Two of these rails close the front and back of a camera rig's square base frame. Positions are from the rail's middle and mid-height.

- Two side rails, 30 wide and 60 high, butt against the inner face, centred 235 to either side. Each has two M6 threads in its end, 18 deep, 15 above and below mid-height.
- A foot block bolts to each end; the blocks' backs are 500 apart. Each has two M6 screws, 15 above and below, which reach 8.5 into the rail.
- A third foot block bolts to the outer face at the middle, by two M6 at the same heights.
- Corner plates lie on top, held by M6 at 165, 200 and 235 to either side.
- A deck touches the inner 10 of the underside.
- When the rig leans, the middle foot can push up with 1,250 N.
- Dry studio; 20 a year.

Most of the fixings sit on the faces, so a stock 30 x 60 slotted profile in 6063 does the work. Nuts in its slots take the corner plates and the middle foot without a hole. It is sawn to 500.

The middle foot bends it between the side rails with 1,250 x 470 / 4 = 147 N m, so the 60 side stands upright.

Its two 5 mm cores lie 15 above and below mid-height, and 5 mm is the tapping size for M6. The foot blocks' screws therefore need only a tap in each end. That thread is 10.5 deep, enough for 8.5 of screw, and stops 1.2 short of the cross hole for the side rail.

The four cross holes are counterbored 11 wide and 10 deep, down to the slot's floor, so the heads bear on solid metal and stay below the face. With 20 left under the head, an M6 x 35 screw reaches 15 into the side rail.

The part in CadQuery (millimetres):

```python
"""End rail."""

import cadquery as cq

CLEARANCE = {2.5: 2.9, 3: 3.4, 4: 4.5, 5: 5.5, 6: 6.6, 8: 9}
COUNTERBORE = {3: 6.5, 4: 8, 5: 10, 6: 11}
BASE = 500
RAIL_W = 30
RAIL_H = 60
CORE = 5
SLOT = [(3.1, 0), (3.1, 2.5), (8, 2.5), (8, 4.5), (3, 10)]  # half width and depth of a 6 mm T-slot
SLOT_DEPTH = SLOT[-1][1]
RAIL_AT = (BASE - RAIL_W) / 2
CORES = (-RAIL_W / 2, RAIL_W / 2)


def t_slot(at, turn):
    """A T-slot in a profile's face at that point; it opens toward +z, turned so far."""
    points = [(x, -depth) for x, depth in SLOT[::-1]] + [(-x, -depth) for x, depth in SLOT]
    return (
        cq.Workplane("YZ")
        .polyline(points)
        .close()
        .extrude(BASE / 2, both=True)
        .rotate((0, 0, 0), (1, 0, 0), turn)
        .translate((0, *at))
    )


def rail():
    body = cq.Workplane("XY").box(BASE, RAIL_W, RAIL_H).edges("|X").fillet(3)
    for z in CORES:
        body = body.cut(t_slot((-RAIL_W / 2, z), 90))
        body = body.cut(t_slot((RAIL_W / 2, z), -90))
        body = body.cut(t_slot((0, 2 * z), 0 if z > 0 else 180))
    cores = cq.Workplane("YZ").pushPoints([(0, z) for z in CORES]).circle(CORE / 2).extrude(BASE / 2, both=True)
    middle = (
        cq.Workplane("YZ")
        .polyline([(12, -3), (12, 3), (9, 3), (3, 9.5), (-3, 9.5), (-9, 3), (-12, 3), (-12, -3), (-9, -3), (-3, -9.5), (3, -9.5), (9, -3)])
        .close()
        .extrude(BASE / 2, both=True)
    )
    return body.cut(cores).cut(middle)


p = (
    rail()
    .copyWorkplane(cq.Workplane("XZ", origin=(0, -RAIL_W / 2, 0)))
    .pushPoints([(x, z) for x in (-RAIL_AT, RAIL_AT) for z in CORES])
    .cboreHole(CLEARANCE[6], COUNTERBORE[6], SLOT_DEPTH)
)

# Threads are plain, at their major diameter; the cores serve as their tap drill holes.
for side in (-1, 1):
    thread = (
        cq.Workplane("YZ", origin=(side * BASE / 2, 0, 0))
        .pushPoints([(0, z) for z in CORES])
        .circle(6 / 2)
        .extrude(-side * 10.5)
    )
    p = p.cut(thread)

result = p
```
